Folding arm of a 27 g quadcopter. Datum: pivot axis; x along the arm, z from the belly. Millimetres.

1. Turns 118 degrees on a post 3.2 across, between faces at z 7.8 and 14, within 8.7 across.
2. A sprung finger, 1.3 wide, 10 N/mm, tip z 9.7, hangs from above past the hub with its face 3.8 from the axis. It lies at 180 degrees when open, 62 when folded. Both positions must hold against 10 mN m.
3. Motor 6 x 15, upright at x 15.6, top z 17.9. It lifts 0.1 N and needs cooling. Two 0.5 leads go from its bottom past the hub at z 9.2.
4. The craft stands on the arms, belly 3 or more clear.
5. Stowed below z 0: a pocket 9 across round the motor axis, widened to x 8.7 between y −2.5 and 0.6, floor z −4.4.
6. Mount for a clip-on blade guard.
7. 1 m drop. 800,000 a year.

One ABS moulding combines hub, beam, motor pod and foot. It parts at half height, z 10.6, and three slides form the cooling slots.

The motor is pressed in from below. Four crush ribs grip it, and four claws at the pod's top stop it; lift pushes the can up into them. The pod is 8.2 mm across, so its wall is about 1.1 mm. Slots 1.3 mm wide let air reach the can.

The beam is 4.4 mm wide with a channel open underneath for the leads, which then pass under a band on the hub. That band has two notches, 118 degrees apart, 0.4 mm deep with 55 degree flanks. They are slightly narrow for the finger, so it always presses. At 2.9 N, tan 55° and 4 mm it takes about 17 mN m to leave one.

The foot reaches z −3.8, beside the pod's open end, and fits the pocket's widened side. A pad with two rails on the outside takes the guard.

CAD program (CadQuery, mm):

```python
"""Arm. About its pivot, pointing along x; the body lies on its +y side when it is folded."""

import math
import cadquery as cq

DRAFT, FINE_DRAFT = 1, 0.6
CRUSH = 0.1  # how far a crush rib stands into what it holds
STEP = 7.8
SPLIT = 14
POST_R = 1.6
FINGER_T = 1
FINGER_TIP = 1.3
CLICK, PRELOAD, FLANK = 0.22, 0.18, 55  # the finger's lift from a notch, how far it is bent in it (more than the hub's play), and the flanks' angle
ARM_LENGTH = 15.6
ARM_HALF = 2.2
ARM_SWING = 118
ARM_BOTTOM, ARM_TOP, ARM_PARTING, ARM_WALL = STEP + 0.1, SPLIT - 0.1, 10.6, 1.1
HUB_R = 4.2
WIRE_WAY_TOP = 9.5
POD_R, POD_BOTTOM, POD_TOP, FOOT_END, FOOT_X = 4.1, 2, 18.8, -4, 9.2
POD_SLOT_W, POD_SLOT_Z, POD_SLOT_TURNS = 1.3, (4, 9.2), (-90, 0, 90)
MOTOR_R = 3
MOTOR_LENGTH = 15
MOTOR_FACE = 17.9


def tan(degrees):
    return math.tan(math.radians(degrees))


def polar(radius, degrees):
    return radius * math.cos(math.radians(degrees)), radius * math.sin(math.radians(degrees))


def level(z):
    return cq.Workplane("XY", origin=(0, 0, z))


def turn_z(body, degrees):
    return body.rotate((0, 0, 0), (0, 0, 1), degrees)


def frame(x0, x1, y0, y1, radius=0):
    sketch = cq.Sketch().push([((x0 + x1) / 2, (y0 + y1) / 2)]).rect(abs(x1 - x0), abs(y1 - y0)).reset()
    return sketch.vertices().fillet(radius).reset() if radius else sketch


def drafted(sketch, start, end, angle=DRAFT):
    """The sketch, true at the height start, drawn to the height end and narrowing on its way."""
    return level(start).placeSketch(sketch).extrude(end - start, taper=angle)


def turned(profile):
    """A solid of revolution about z through (radius, z)."""
    return cq.Workplane("XZ").polyline(profile).close().revolve(360, (0, 0, 0), (0, 1, 0))


def crush_ribs(radius, count, start, end, turn=0):
    """Sharp ribs along a bore, which a shaft of that radius flattens; their lead-in is at start."""
    lead = math.copysign(0.6, end - start)
    sections = [
        cq.Wire.makePolygon(
            [cq.Vector(radius - CRUSH + back, 0, z), cq.Vector(radius + 0.3 + back, -0.4, z), cq.Vector(radius + 0.3 + back, 0.4, z)],
            close=True,
        )
        for z, back in ((start, 0.3), (start + lead, 0), (end, 0))
    ]
    rib = cq.Workplane(obj=cq.Solid.makeLoft(sections, True))
    return [turn_z(rib, turn + 360 * k / count) for k in range(count)]


def barrel(radius, bottom, top, corner=0):
    """A round body that is drafted both ways from the arm's parting."""
    lean = tan(FINE_DRAFT)
    body = turned([(0, bottom), (radius - (ARM_PARTING - bottom) * lean, bottom), (radius, ARM_PARTING), (radius - (top - ARM_PARTING) * lean, top), (0, top)])
    return body.faces(">Z").edges().fillet(corner) if corner else body


def motor_seat():
    """Bore for a 6 mm can, pressed in from below up to the claws; four crush ribs carry the grip down through the drafted part."""
    grip, lean = MOTOR_R - 0.02, tan(FINE_DRAFT)
    seat = turned([(0, FOOT_END), (grip + (MOTOR_FACE - 4 - FOOT_END) * lean, FOOT_END), (grip, MOTOR_FACE - 4), (grip, MOTOR_FACE), (0, MOTOR_FACE)])
    for rib in crush_ribs(MOTOR_R, 4, MOTOR_FACE - MOTOR_LENGTH - 0.3, MOTOR_FACE - 2.6, 45):
        seat = seat.cut(rib)
    return seat


def wire_channel():
    half = ARM_HALF - ARM_WALL
    return drafted(frame(HUB_R - 0.2, ARM_LENGTH - POD_R, -half, half), ARM_BOTTOM, ARM_TOP - ARM_WALL, FINE_DRAFT)


def pod_slot():
    """One cooling slot, cut along x from the pod's axis."""
    return level(POD_SLOT_Z[0]).box(POD_R + 0.2, POD_SLOT_W, POD_SLOT_Z[1] - POD_SLOT_Z[0], centered=(False, True, False))


def sector(inner, outer, start, end, bottom, top):
    middle = (start + end) / 2
    return (
        level(bottom)
        .moveTo(*polar(inner, start))
        .lineTo(*polar(outer, start))
        .threePointArc(polar(outer, middle), polar(outer, end))
        .lineTo(*polar(inner, end))
        .threePointArc(polar(inner, middle), polar(inner, start))
        .close()
        .extrude(top - bottom)
    )


notches = (180 - ARM_SWING, 180)
arm = barrel(HUB_R, ARM_BOTTOM, ARM_TOP)
for end in (ARM_BOTTOM, ARM_TOP):
    arm = arm.union(drafted(frame(0, ARM_LENGTH, -ARM_HALF, ARM_HALF), ARM_PARTING, end, FINE_DRAFT))
arm = arm.cut(wire_channel())

# Pod and foot: the foot's sole curves up into the pod's outer wall
pod = barrel(POD_R, FOOT_END, POD_TOP, 1).translate((ARM_LENGTH, 0, 0))
pod = pod.union(drafted(frame(FOOT_X, ARM_LENGTH - 2, -ARM_HALF + 0.3, 0.1, 0.4), ARM_TOP - 0.5, FOOT_END, FINE_DRAFT))
open_side = (
    cq.Workplane("YZ", origin=(FOOT_X - 1, 0, 0))
    .polyline([(-0.02, POD_BOTTOM), (-0.02 - (POD_BOTTOM - FOOT_END) * tan(FINE_DRAFT), FOOT_END), (5, FOOT_END), (5, POD_BOTTOM)])
    .close()
    .extrude(ARM_LENGTH + 5 - (FOOT_X - 1))
)
sole = (
    cq.Workplane("XZ", origin=(0, 5, 0))
    .polyline([(FOOT_X, FOOT_END + 1.8), (FOOT_X + 0.6, FOOT_END), (FOOT_X + 3.6, FOOT_END + 0.6), (ARM_LENGTH + 0.4, POD_BOTTOM), (ARM_LENGTH + 5, POD_BOTTOM),
               (ARM_LENGTH + 5, FOOT_END - 1), (FOOT_X, FOOT_END - 1)])
    .close()
    .extrude(10)
)
sole = sole.edges("|Y").edges(cq.selectors.NearestToPointSelector((FOOT_X + 0.6, 0, FOOT_END))).fillet(1.2)
sole = sole.edges("|Y").edges(cq.selectors.NearestToPointSelector((FOOT_X + 3.6, 0, FOOT_END + 0.6))).fillet(3)
arm = arm.union(pod.cut(open_side).cut(sole))

# Pad and rails for a blade guard
pad = frame(ARM_LENGTH + 2, ARM_LENGTH + POD_R + 0.5, -2.2, 2.2)
arm = arm.union(drafted(pad, ARM_PARTING + 1, ARM_PARTING + 3.6, DRAFT))
arm = arm.union(drafted(pad, ARM_PARTING + 1, ARM_PARTING, 0))
for s in (1, -1):
    arm = arm.union(drafted(frame(ARM_LENGTH + 3, ARM_LENGTH + POD_R + 1, s * 1.3, s * 2.3, 0.3), ARM_PARTING, ARM_PARTING + 3.3, DRAFT))

arm = arm.cut(motor_seat().translate((ARM_LENGTH, 0, 0)))
arm = arm.cut(level(MOTOR_FACE).center(ARM_LENGTH, 0).circle(2.3).extrude(POD_TOP - MOTOR_FACE))
claw_gap = drafted(frame(0, POD_R + 1, -1.2, 1.2), POD_TOP, MOTOR_FACE - 2.5, DRAFT)
for turn in (45, 135, 225, 315):
    arm = arm.cut(turn_z(claw_gap, turn).translate((ARM_LENGTH, 0, 0)))
for turn in POD_SLOT_TURNS:
    arm = arm.cut(turn_z(pod_slot(), turn).translate((ARM_LENGTH, 0, 0)))

# Hub: bore, wire way, and the band with its two notches for the detent
arm = arm.cut(turned([(0, ARM_BOTTOM), (POST_R + 0.05, ARM_BOTTOM), (POST_R + 0.11, ARM_TOP - 0.3), (POST_R + 0.4, ARM_TOP), (0, ARM_TOP)]))
arm = arm.cut(sector(2.6, HUB_R + 1.2, -8, notches[1] + 20, ARM_BOTTOM, WIRE_WAY_TOP))
floor = HUB_R - CLICK - PRELOAD
arm = arm.cut(sector(floor - 0.15, HUB_R + 0.3, notches[0] - 24, notches[1] + 24, ARM_PARTING + 0.1, ARM_TOP))
half = (FINGER_TIP - FINGER_T) / 2 + FINGER_T / 2 * tan(FLANK / 2) - PRELOAD / tan(FLANK)
notch = (
    level(WIRE_WAY_TOP)
    .polyline([(floor, -half), (floor + 0.8, -half - 0.8 / tan(FLANK)), (floor + 0.8, half + 0.8 / tan(FLANK)), (floor, half)])
    .close()
    .extrude(ARM_PARTING + 0.1 - WIRE_WAY_TOP)
)
for angle in notches:
    arm = arm.cut(turn_z(notch, angle))

result = arm
```
